Sound from a gas engine must not leave through the steel sills and headers of its canopy's doorways; the whole set may make 70 dB(A) at 7 m. Design the absorber that lies inside each of these beams.

Datum: the beam's middle, on the inner face of its skin; x along the beam, z into the canopy.
- Inside the beam's flanges: 1,456 long, 161 high.
- M8 bolts pass through the end flanges at y ±40, and through the long flange at y −80 at x ±220 and ±650. All lie at z 25.
- These bolts are 16 long with heads 8 high. They go in from inside the beam, after the absorber.
- The lifting frame stands at z 53.
- Two sills and two headers a set: 1,200 pieces a year.

This is a plain block of melamine foam, 1,380 × 85 × 48, band-sawn from sheet and glued to the skin. Common acoustic foam is polyurethane, which burns readily and has no place beside a gas engine. Melamine foam bears 200 °C, and in a flame it chars without dripping.

Thickness comes first, because thicker foam absorbs lower tones. The lifting frame allows 53; 48 uses most of that and leaves 5 clear.

Length and height follow from the bolts. They lie at half the foam's depth, so foam that filled the beam would bury them. The block stops 38 short of every flange. A bolt with its head is 24 long, so it can be entered endways and still leave room for a spanner.

Only one long flange has bolts, but I keep the same margin on the other. The block is then symmetrical: it fits sill and header on both sides of the set, and cannot be glued in the wrong way round.

The model, in FreeCAD:

```python
"""Beam lining."""

import FreeCAD as App
import Part
from FreeCAD import Vector

LENGTH = 2660
INTAKE_W = 500
DISCHARGE_W = 700
BEAM_W = 165
BAY_L = LENGTH - INTAKE_W - DISCHARGE_W
FOAM_T, FOAM_MARGIN = 48, 40

w = BAY_L - 2 * FOAM_MARGIN
h = BEAM_W - 2 * FOAM_MARGIN

result = Part.makeBox(w, h, FOAM_T, Vector(-w / 2, -h / 2, 0))
Part.show(result)
```
